This is the top of a robot's lifting deck: it sheds spills and closes the gap round the moving frame. Measure x from the centre line, y rearwards from the drive axle, and z from the frame's flanges, which span x ±160 to ±244 and y −150 to 340, with M4 threads at x ±224, y −125, 95 and 275. Pins and sensors of 24 mm rise through it at (∓184, −55), (±184, 305), (−184, 60) and (184, 190); a rubber ring 36 mm across, bonded on the lid, seals the gap round each. Two 40 mm wide pads at x ±224 press 200 kg through it, where a trolley's bars lie on them at y −55 and 305. The surrounding opening ends at x ±254 and y 459, its edge at z −73.5 with the deck up; with the deck 60 mm down, a floor lies at z −79.5, and in front a gutter spans x ±244 and y −221 to −197, with its floor at z −65.5 and its lip at −53.5. We need 200 a year.

The load goes straight down through the sheet into the flanges, so the lid needs no stiffness of its own, only a skin that survives disinfectant. I fold it from 1.5 mm stainless 304 as a tray 500 × 669 mm and brush it.

The side and tail skirts are 76 mm deep. With the deck up they still reach 1 mm below the opening's edge, so no finger gets under; with it down they clear the floor by 5 mm. The front skirt is 60 mm deep: lowered, it dips 5 mm below the gutter's lip and stays 7 mm off its floor. Beside the skirts 4 mm is free. The 26 mm holes pass the 24 mm pins and sensors, so the lid lifts off without touching a lead. The corners stay open, which saves welding.

The part in CadQuery (millimetres):

```python
"""Deck lid."""

import cadquery as cq

SIDES = (1, -1)
CLEAR = {3: 3.4, 4: 4.5, 5: 5.5, 6: 6.6, 8: 9}  # clearance holes, ISO 273 medium
LID_T = 1.5
LID_X = 250
LID_YS = (-214, 455)
LID_SKIRT = 76
LID_FRONT_SKIRT = 60
PAD_X = 224
PAD_Y = 125
LID_SCREWS = [(s * PAD_X, y) for s in SIDES for y in (-125, 95, 275)]
BAR_YS = (-55, 305)
PIN_X = 184
PIN_D = 24
PINS = [(-PIN_X, BAR_YS[0]), (PIN_X, BAR_YS[1])]
LOAD_SENSORS = [(-x, y) for x, y in PINS]
MARK_SENSORS = [(-PIN_X, PAD_Y - 65), (PIN_X, PAD_Y + 65)]


def folded(span, run, rim, t):
    """A sheet t thick with its two edges along y folded down, with the inside radius t."""
    outside = (
        cq.Workplane("XY", origin=(0, 0, t - rim))
        .box(span, run, rim, centered=(True, True, False))
        .edges("|Y and >Z")
        .fillet(2 * t)
    )
    inside = (
        cq.Workplane("XY", origin=(0, 0, t - rim))
        .box(span - 2 * t, run, rim - t, centered=(True, True, False))
        .edges("|Y and >Z")
        .fillet(t)
    )
    return outside.cut(inside)


def tray(width, length, rim, t, notch):
    """A sheet with its four edges folded down and its corners open; z = 0 is the underside of its top."""
    sides = folded(width, length - 2 * notch, rim, t)
    ends = folded(length, width - 2 * notch, rim, t).rotate((0, 0, 0), (0, 0, 1), 90)
    return sides.union(ends)


middle = sum(LID_YS) / 2
lid = tray(2 * LID_X, LID_YS[1] - LID_YS[0], LID_SKIRT, LID_T, 2 * LID_T + 1).translate((0, middle, 0))

# the front skirt sinks into the gutter
lid = lid.cut(
    cq.Workplane("XY", origin=(0, LID_YS[0], LID_T - LID_FRONT_SKIRT - LID_SKIRT))
    .box(2 * LID_X, 4 * LID_T, LID_SKIRT, centered=(True, True, False))
)

lid = (
    lid.copyWorkplane(cq.Workplane("XY", origin=(0, 0, LID_T)))
    .pushPoints(LID_SCREWS)
    .hole(CLEAR[4], LID_T)
    .pushPoints(PINS + LOAD_SENSORS + MARK_SENSORS)
    .hole(PIN_D + 2, LID_T)
)

result = lid
```
